This piston opens a double-seat valve by air and is returned by a spring. 800 a year.

Heights are from the actuator's underside, at rest. The cylinder's bore is 118 mm from 61 upward. A rod with an 18 mm shoulder at 130 and an M16 x 1.5 thread up to 150 hangs from the piston; air leaves the rod at 120 and must act below the piston. After 40 mm of stroke the piston stops on the cylinder head, at 190, which has a 30 mm hole.

The main spring, 114 mm outside and 91 inside, is 127.5 mm long at rest under the head's seat at 197.5; it gives 2.6 kN there and 4.4 kN at full stroke. A second spring, 56 mm outside, stands between 66 and 130 and pushes up with 1 kN.

Below, a ring of 33 to 46 mm radius may rise to 61 without touching the piston, then pushes it up 3 mm. Air is dry, 6 to 8 bar; a 30 mm shaft and the rod's 14 mm top take no part in the lift. An O-ring of 2.5 mm cord seals the piston in the bore, and glue seals the rod's thread.

Two springs have to share one short cylinder, so the piston is shaped like a hat. The second spring stands inside it, in a 62 mm bore up to the roof at 130; the main spring surrounds its 74 mm outside.

The 8 mm brim starts at 62, 1 mm above the ring's free travel, and carries the seal groove. At 6 bar the piston lifts with 0.6 x π(59² - 15² - 7²) = 6.0 kN against 4.4 kN of spring. A 90 mm step centres that spring.

If the air is let out at full stroke, the spring bends the brim with 4400 N x 6.25 mm / 283 mm = 97 N mm per mm, or 9 MPa. Aluminium is ample for that and quick to turn; hard anodising protects it against the steel bore. Skirt, groove and thread are cut in one chucking, so they run true.

The roof and a 38 mm hub give the rod 20 mm of thread. The hub's top, at 150, meets the head after exactly 40 mm, on a ring outside the 30 mm hole.

The model, in OpenSCAD:

```openscad
// Main piston. The second spring stands in its hat, and its hub stops against the cylinder head.
// z = 0 is the brim's underside, at rest 62 above the actuator's underside.

$fn = 180;

GROOVE_W = 3.15;
GROOVE_DEPTH = 2.2;
EDGE = 0.5;
STROKE = 40;
ACT_H = 203;
ACT_HEAD = 5.5;
ACT_NOSE = 7.5;
ACT_BORE = 59;
PISTON_PLAY = 0.1;
MAIN_PISTON = 62;
MAIN_SKIRT = 8;
HAT_ROOF = 130;
HAT_IN = 31;
HAT_OUT = 37;
HAT_T = 10;
MAIN_HUB = 19;
SPRING_PILOT = 45;
ROD_THREAD_TOP = ACT_H - ACT_HEAD - ACT_NOSE - STROKE;
ROD_THREAD_R = 8;

// The corners of a groove centred on z.
function groove(r, floor_r, z, width) = [
    [r, z - width / 2],
    [floor_r, z - width / 2],
    [floor_r, z + width / 2],
    [r, z + width / 2]
];

// Up a piston's outside, past its seal.
function piston_skirt(bore, height) =
    let (r = bore - PISTON_PLAY)
    [
        [r - EDGE, 0],
        [r, EDGE],
        each groove(r, bore - GROOVE_DEPTH, height / 2, GROOVE_W),
        [r, height - 0.3],
        [r - 0.3, height]
    ];

roof = HAT_ROOF - MAIN_PISTON;
top = ROD_THREAD_TOP - MAIN_PISTON;
pilot = MAIN_SKIRT + ACT_NOSE;
crown = roof + HAT_T;

module piston() {
    rotate_extrude()
        polygon([
            [HAT_IN + EDGE, 0],
            each piston_skirt(ACT_BORE, MAIN_SKIRT),
            [SPRING_PILOT, MAIN_SKIRT],
            [SPRING_PILOT, pilot - 1],
            [SPRING_PILOT - 1, pilot],
            [HAT_OUT, pilot],
            [HAT_OUT, crown - 2],
            [HAT_OUT - 2, crown],
            [MAIN_HUB + 2, crown],
            [MAIN_HUB, crown + 2],
            [MAIN_HUB, top - EDGE],
            [MAIN_HUB - EDGE, top],
            [ROD_THREAD_R, top],
            [ROD_THREAD_R, roof],
            [HAT_IN, roof],
            [HAT_IN, EDGE]
        ]);
}

piston();
```
